- Holds an upright air cylinder at the corner of a robot gripper; its suction cup lifts card sheets.
- Datum: centre of an 80 mm square beam's end face; x across the beam, z up, y along it.
- Beam: four M8 threads in the end, on a 40 × 40 mm square.
- Cylinder axis: x = 50 mm, 20 mm from the end face. Its shoulder rests at z = −45 mm.
- Cylinder: M22 × 1.5 nose, 20 mm long, pointing down, with an 8 mm nut; end cap 27 mm across and 17 mm long; barrel 21.3 mm; 348 mm long above the shoulder.
- Air port in the lower cap, 9 mm above the shoulder, facing along y. The cylinder is turned to line it up.
- Load: 155 N along the rod, and knocks from pallets.
- 1,200 a year, four per gripper.

The cylinder hangs beside the beam, so the block is an L: a foot 40 mm thick over the beam's end and a tower 45 mm wide round the cylinder. One milled piece replaces a bracket and a guard.

The nose passes a 10 mm floor through a 22.5 mm hole. With the 8 mm nut that uses 18 of its 20 mm. The hole is plain, so the cylinder can be turned until its port lines up and then locked.

Above the floor a 28 mm bore clears the cap by 0.5 mm all round. The tower rises 160 mm above the shoulder and shields the lower barrel from knocks. Its walls are 6 mm at the thinnest. A 17 mm cross hole, 9 mm above the floor, lets the air fitting in, and a slot of 10 × 90 mm opens the outer side.

In 6061-T6 it is light and quick to mill. The deep bore is drilled from above, its full diameter stopping 2 mm short of the floor. A drill leaves a cone, so a flat counterbore, guided by the 22.5 mm hole, then cuts the floor on which the shoulder rests.

The model, in CadQuery:

```python
"""Picker block. The origin is at half its thickness, 20 mm out from the beam's end face; x and z are the brief's."""

import cadquery as cq

CLEAR = {3: 3.4, 4: 4.5, 5: 5.5, 6: 6.6, 8: 9, 10: 11, 12: 13.5, 16: 17.5, 20: 22, 24: 26}  # ISO 273 medium

BEAM = 80
SLOT_PITCH = 40
PICKER_OUT, PICKER_BLOCK, PICKER_SLOT = 50, (45, 40, 170), (10, 90)  # the cups land 14 inside the edges of a Euro pallet's 800 x 1200 sheet
PICKER_CAP = (27, 17)

PICKER_BOTTOM, PICKER_ARM_TOP, PICKER_FLOOR = -BEAM / 2 - 15, BEAM / 2 + 5, 10
PICKER_NOSE = (22, 1.5, 20)
PICKER_TOP = PICKER_BOTTOM + PICKER_BLOCK[2]
PICKER_OUTLINE = [(-BEAM / 2, PICKER_BOTTOM), (PICKER_OUT + PICKER_BLOCK[0] / 2, PICKER_BOTTOM), (PICKER_OUT + PICKER_BLOCK[0] / 2, PICKER_TOP),
                  (PICKER_OUT - PICKER_BLOCK[0] / 2, PICKER_TOP), (PICKER_OUT - PICKER_BLOCK[0] / 2, PICKER_ARM_TOP), (-BEAM / 2, PICKER_ARM_TOP)]
PICKER_SHOULDER = PICKER_BOTTOM + PICKER_FLOOR
PICKER_PORT = (PICKER_OUT, -PICKER_BLOCK[1] / 2, PICKER_SHOULDER + 9)  # for the lower port's fitting
PICKER_WINDOW = (PICKER_OUT + PICKER_BLOCK[0] / 2, 0, PICKER_BOTTOM + PICKER_BLOCK[2] / 2)

window = (
    cq.Workplane("YZ", origin=PICKER_WINDOW)
    .slot2D(PICKER_SLOT[1], PICKER_SLOT[0], 90)
    .extrude(-PICKER_BLOCK[0] / 2)
)

holder = (
    cq.Workplane("XZ")
    .polyline(PICKER_OUTLINE).close()
    .extrude(PICKER_BLOCK[1] / 2, both=True)
    .edges("|Y and (<X or >X or >Z)").fillet(4)
    .edges(cq.selectors.NearestToPointSelector((PICKER_OUT - PICKER_BLOCK[0] / 2, 0, PICKER_ARM_TOP))).fillet(14)
    .cut(window)
    # screws
    .faces("<Y").workplane(origin=(0, 0, 0))
    .rarray(SLOT_PITCH, SLOT_PITCH, 2, 2)
    .hole(CLEAR[8])
    # seat
    .faces(">Z").workplane(origin=(PICKER_OUT, 0, PICKER_TOP))
    .cboreHole(PICKER_NOSE[0] + 0.5, PICKER_CAP[0] + 1, PICKER_BLOCK[2] - PICKER_FLOOR)
    # port
    .faces("<Y").workplane(origin=PICKER_PORT)
    .hole(17)
)

result = holder
```
